A 0.59 kg lidar, 103.3 mm across, stands on this part while the whole head turns about an axis parallel to its base. Measured from the lidar's own axis, its flat base has a 1/4-20 thread in the middle and 4 mm dowel holes at ±44.45 mm. The support is level with that base: a block 36 mm wide from 63 to 84 mm, with M4 threads at 74 mm, ±11 mm, and a 3 mm dowel hole at 79 mm. As the weight swings round, the lidar may nod no more than 0.5 mrad either way. The middle screw is 9.5 mm long, with a head 11.1 mm across. Every gram here also loads the scan motor. 1,000 a year are built.

The lidar hangs out 63 mm from its support, so stiffness decides. A 3 mm plate with a 36 mm tongue has 81 mm4 and would nod 2 mrad. A rib beneath it, 12 mm wide and 4 mm high, raises that to 552 mm4: 5.8 N x 63² / (2 x 71,000 x 552) = 0.3 mrad, with the tongue's section taken all along.

The rib runs to the tongue's end and stops 7 mm from the centre, clear of the screw's head. Four 30 mm windows take out weight where the plate does little; they leave a 12.4 mm web that the rib just fills.

Dowel holes are reamed 3.98 and 2.98 mm for a press fit. Two dowels put the lidar back in the same place; the one at +44.45 mm, nearer the support, is a diamond pin, relieved along the line between them so that both go in. The single one at the support leaves the angle to the screws, so that joint is calibrated after fitting. Milling from 7075 plate, rib side first, keeps the two mating areas in one flat face.

The part in CadQuery (millimetres):

```python
"""Lidar cradle."""

import math
import cadquery as cq


def both(x, y):
    return [(x, y), (x, -y)]


def polar(radius, count, start=0):
    turns = [math.radians(start + 360 * k / count) for k in range(count)]
    return [(radius * math.cos(a), radius * math.sin(a)) for a in turns]


CLEAR = {2: 2.4, 2.5: 2.9, 3: 3.4, 4: 4.5, 6: 6.6}  # clearance drills
NECK_BACK = 84
NECK_D = 36
LIDAR_D = 103.3
LIDAR_DOWELS = [(-44.45, 0), (44.45, 0)]  # the lidar's standard base: 1/4-20 and two dowels 88.9 apart
CRADLE_T = 3
CRADLE_SCREWS = both(74, 11)
CRADLE_DOWEL = (79, 0)
CRADLE_WINDOWS = polar(30, 4, 45)
CRADLE_RIB_START, CRADLE_RIB_W, CRADLE_RIB_H = 7, 12, 4  # it keeps the lidar from nodding as the head turns


neck = cq.Workplane("XY").box(NECK_BACK, NECK_D, CRADLE_T, centered=(False, True, False))
rib = cq.Workplane("XY", origin=(CRADLE_RIB_START, 0, -CRADLE_RIB_H)).box(
    NECK_BACK - CRADLE_RIB_START, CRADLE_RIB_W, CRADLE_RIB_H, centered=(False, True, False)
)

cradle = (
    cq.Workplane("XY")
    .circle(LIDAR_D / 2)
    .extrude(CRADLE_T)
    .union(neck)
    .edges("|Z")
    .edges("<X")
    .fillet(8)
    .union(rib)
)

cradle = (
    cradle.faces(">Z")
    .workplane(origin=(0, 0, 0))
    .pushPoints(CRADLE_WINDOWS)
    .hole(30)
    .pushPoints([(0, 0)])
    .hole(6.8)
    .pushPoints(LIDAR_DOWELS)
    .hole(3.98)
    .pushPoints([CRADLE_DOWEL])
    .hole(2.98)
    .pushPoints(CRADLE_SCREWS)
    .hole(CLEAR[4])
)

result = cradle
```
